Between the upper and lower doors of a delivery robot, a threshold continues the upper compartments' floor to the front. Take x forward, y left and z up from the floor, in mm. The compartment tub ends at x 110 with its floor at z 592, and a 3 mm foam strip, squeezed to 2.1, seals the joint over y ±156. A shelf at z 580 has M4 nuts at (135, ±160) and (190, ±70). Lower doors end at z 568 and upper ones start at z 595. Their outer skin curves from x 247 in the middle to y ±223 at the tub. A depth camera looks out at the front through 92 mm of width between z 573 and 587. A removable 4 mm divider stands on the centre line. Spilled drinks must run out forward, and up to 10 kg is slid across; 3,000 are needed a year.

Goods slide over this piece and drinks run over it, so its top is one surface level with the tub's floor. It is moulded in ABS with a 3 mm wall. A front wall hangs down between the doors to z 570.5, which leaves 2.5 mm over the lower ones.

Four screws stand in sunk wells on the shelf, with their heads below the floor. At the rear edge the part steps back for the foam strip. Outside the strip's ends, where the tub's corners are round, two 6 mm kerbs keep a spill from running into the sides. If they ended at y ±210, clear of the upper doors, a spill could run round them over the last 12 mm. So each goes on to the floor's side edge, 2 mm high there, and passes under the upper door with 1 mm to spare.

Two ribs 10 mm high leave a 5 mm groove for the divider's foot. The camera's window is open to the front, so a slide in the mould forms it. The rear ends lean 5°, because the mould's halves shut on each other there and would scrape if they stood upright.

On its four screws alone, the floor would be too limp for 10 kg. On each side its rear edge overhangs the line through the two screws by about 60 mm. Half the load, 50 N on a strip of ABS (2,300 MPa) 150 mm wide, would bend it by 50 × 60³ / (3 × 2,300 × 338) = 4.6 mm, and goods pushed back in would then catch on the tub's rim. So the shelf's designer is asked for five rubber pads for the floor to rest on, 20 mm across and 9 mm high, glued on at x 125 and y 0, ±60 and ±110. A foot moulded under the middle of the floor would strike the camera as the part slides on from the front.

With the pads, the same 50 N, spread over 150 mm of the rear edge, bends a strip 30 mm wide between two of them by 5 × 0.33 × 60⁴ / (384 × 2,300 × 67.5) = 0.4 mm. Each pad carries about 20 N, and rubber of 4 MPa gives 20 × 9 / (4 × 314) = 0.1 mm. That leaves a step of 0.5 mm at the tub's rim.

CAD program (build123d, mm):

```python
"""Band."""

import math
from collections import namedtuple
from build123d import *

WALL = 3
SEAM = 0.6
DRAFT = 0.6
CORNER_R = WALL / 2
SHUT_OFF = 5  # the lean of faces where a mould's halves shut on each other
FULL = 4.2  # fullness of the plan's corners: 2 is an ellipse
HULL = [(10, -267, 263, 221), (100, -270, 268, 224), (170, -273, 270, 226), (260, -274, 267, 227), (380, -272, 261, 227), (475, -267, 255, 226),
        (570, -261, 248, 225), (720, -251, 238, 222), (800, -245, 232, 219), (850, -240, 226, 217), (890, -230, 216, 213), (925, -210, 203, 209),
        (975, -174, 175, 201), (1010, -149, 154, 195), (1036, -138, 139, 190), (1060, -132, 125, 184), (1072, -124, 118, 180), (1083, -111, 112, 176),
        (1100, -84, 102, 169)]
WAIST = 571
BAND_TOP = 592
BAND_FOOT = WAIST - 0.5
TIERS = (268, BAND_TOP)  # floors
SHELF_DROP = 12  # from a floor to its shelf's upper face
SILL_SCREWS = [(x, side * y) for x, y in ((135, 160), (190, 70)) for side in (-1, 1)]
BAND_EYE_W = 92
BAND_EYE_TOP = 587
LINER_RIM = 110
LINER_HALF = 186
LINER_R = 30
SEAL_GAP = 2.1
SEAL_HALF = LINER_HALF - LINER_R
KERB_H = 6
KERB_END = 210
KERB_LOW = 2  # a kerb's height from there on, under the upper door
KERB_EDGE = 221.8  # just within the floor's side edge
RAIL = (8, 12, 1.5)
GROOVE_H = 10
GROOVE_BACK_OFF = 16
Moulding = namedtuple("Moulding", "outer room keep cuts slides slide_ways", defaults=((), (), ()))
X, Y, Z = Vector(1, 0, 0), Vector(0, 1, 0), Vector(0, 0, 1)
FAR = 400


def tangent(angle):
    return math.tan(math.radians(angle))


def steps(first, last, pitch):
    count = round(abs(last - first) / pitch)
    return [first + (last - first) * k / count for k in range(count + 1)]


def row_at(rows, z):
    """The row at height z, on fair curves through the given rows that never overshoot them."""
    k = max(0, min(len(rows) - 2, sum(r[0] <= z for r in rows) - 1))
    rate = lambda a, i: (rows[a + 1][i] - rows[a][i]) / (rows[a + 1][0] - rows[a][0])

    def slope(a, i):
        p, q = rate(max(a - 1, 0), i), rate(min(a, len(rows) - 2), i)
        return 2 * p * q / (p + q) if p * q > 0 else 0

    h = rows[k + 1][0] - rows[k][0]
    t = (z - rows[k][0]) / h
    return [(1 + 2 * t) * (1 - t) ** 2 * rows[k][i] + t * (1 - t) ** 2 * h * slope(k, i) + t * t * (3 - 2 * t) * rows[k + 1][i] + t * t * (t - 1) * h * slope(k + 1, i)
            for i in range(1, len(rows[0]))]


def full_circle(angle, fullness):
    c, s = math.cos(math.radians(angle)), math.sin(math.radians(angle))
    r = (abs(c) ** fullness + abs(s) ** fullness) ** (-1 / fullness)
    return r * c, r * s


def skin_point(rows, angle, z):
    """The point of a body at height z: angle 0 is its front, 90 its left side, 180 its back."""
    rear, front, half = row_at(rows, z)
    u, v = full_circle(angle, FULL)
    return Vector((rear + front) / 2 + u * (front - rear) / 2, v * half, z)


def sunk(surface, a, z, depth):
    """The point of surface(a, z) that lies depth under it."""
    normal = (surface(a + 0.2, z) - surface(a - 0.2, z)).cross(surface(a, z + 2) - surface(a, z - 2)).normalized()
    return surface(a, z) - normal * depth


def outline(*runs):
    """A face from runs of points, joined by straight lines; a run of three or more is a spline."""
    with BuildSketch(mode=Mode.PRIVATE) as sketch:
        with BuildLine():
            for run, following in zip(runs, runs[1:] + runs[:1]):
                if len(run) > 1:
                    (Spline if len(run) > 2 else Line)(*run)
                if math.dist(run[-1], following[0]) > 1e-6:
                    Line(run[-1], following[0])
        make_face()
    return sketch.sketch.face()


def across(face, y0=-FAR, y1=FAR):
    """A side view (x, z), extruded across the robot."""
    return Solid.extrude(Plane.XZ.offset(-y0) * face, Y * (y1 - y0))


def block(x0, x1, y0, y1, z0, z1):
    return Solid.make_box(x1 - x0, y1 - y0, z1 - z0, Plane((x0, y0, z0)))


def pin(at, way, d, length, draft=0.0):
    """A round pin from at along way, d across at its start; it grows by its draft."""
    plane = Plane(Vector(at), z_dir=way)
    return Solid.make_cone(d / 2, d / 2 + length * tangent(draft), length, plane) if draft else Solid.make_cylinder(d / 2, length, plane)


def well(at, way, d=9, length=80):
    """The sunk seat of a screw from outside: the boss for the room, and the counterbore and hole that the cavity forms."""
    seat = Vector(at) + Vector(way) * WALL
    return pin(at, way, d + 4, length, DRAFT), pin(seat, way, d, length, DRAFT).fuse(pin(Vector(at) - Vector(way), way, 4.5, WALL + 2))


def rib(a, b, way, length=40, tip=1.4):
    """A drafted rib whose edge runs from a to b, standing along way into the wall."""
    a, b, way = Vector(a), Vector(b), Vector(way)
    run = (b - a).normalized()
    side = run.cross(way).normalized()
    faces = [[a + way * h - run * g + side * (tip / 2 + g), b + way * h + run * g + side * (tip / 2 + g),
              b + way * h + run * g - side * (tip / 2 + g), a + way * h - run * g - side * (tip / 2 + g)] for h, g in ((0, 0), (length, length * tangent(DRAFT)))]
    return Solid.make_loft([Wire.make_polygon(corners) for corners in faces], ruled=True)


def eased(shape, way, radius):
    """The shape with a fillet on the rim of its far face along way."""
    face = shape.faces().sort_by(Axis((0, 0, 0), way))[-1]
    return shape.solid().fillet(radius, face.edges().sort_by(SortBy.LENGTH)[-1:])


FRONT = (-102, 102)


def threshold_shape(floor, depth, foot):
    """The front of a tier's floor, with a wall that hangs down behind or between the doors, the divider's groove, and a kerb on each side of the liner."""
    wells = [well((x, y, floor - SHELF_DROP), Z, 8.6, 20) for x, y in SILL_SCREWS]
    plan = lambda z, inset: Wire([spline := Edge.make_spline([p for a in steps(*FRONT, 6) if (p := sunk(lambda a, z: skin_point(HULL, a, z), a, floor - 10, inset))
                                                              and (p := Vector(p.X, p.Y, z))]), Edge.make_line(spline @ 1, spline @ 0)])
    taper, back = 50 * tangent(1.5), LINER_RIM + SEAM
    outer = Solid.make_loft([plan(floor - 50, depth - taper + 0.5), plan(floor, depth + 0.5)], ruled=True)
    groove = [rib(*[(x, side * (RAIL[0] - RAIL[2]) / 2, floor + GROOVE_H) for x in (back + 3, row_at(HULL, floor)[1] - GROOVE_BACK_OFF)], -Z, GROOVE_H + 1, RAIL[2]) for side in (-1, 1)]
    kerbs = [rib(*[(back + 1.1, side * y, floor + high) for y in ends], -Z, high + 1, 1.6)
             for high, ends in ((KERB_H, (SEAL_HALF + 0.5, KERB_END)), (KERB_LOW, (KERB_END - 1, KERB_EDGE))) for side in (-1, 1)]
    room = Solid.make_loft([plan(floor - 50 - WALL, depth + WALL - taper + 0.5), plan(floor - WALL, depth + WALL + 0.5)], ruled=True)
    room = eased(room, Z, CORNER_R).cut(*[w[0] for w in wells])
    keep = across(outline([(back + (floor - foot) * tangent(SHUT_OFF), foot)], [(FAR, foot)], [(FAR, floor + 20)], [(back, floor + 20)], [(back, floor)]))
    keep = keep.cut(block(0, LINER_RIM + SEAL_GAP, -SEAL_HALF, SEAL_HALF, 0, 2 * FAR))
    return Moulding(outer.fuse(*groove, *kerbs), room, keep, [w[1] for w in wells])


def band_shape():
    return threshold_shape(TIERS[1], 0, BAND_FOOT)._replace(slides=[block(232, FAR, -BAND_EYE_W / 2, BAND_EYE_W / 2, WAIST + 2, BAND_EYE_TOP)], slide_ways=[X])


shape = band_shape()

with BuildPart() as cover:
    add(shape.outer)
    add(shape.keep, mode=Mode.INTERSECT)
    add(shape.room, mode=Mode.SUBTRACT)
    if shape.cuts or shape.slides:
        add([*shape.cuts, *shape.slides], mode=Mode.SUBTRACT)

result = cover.part
```
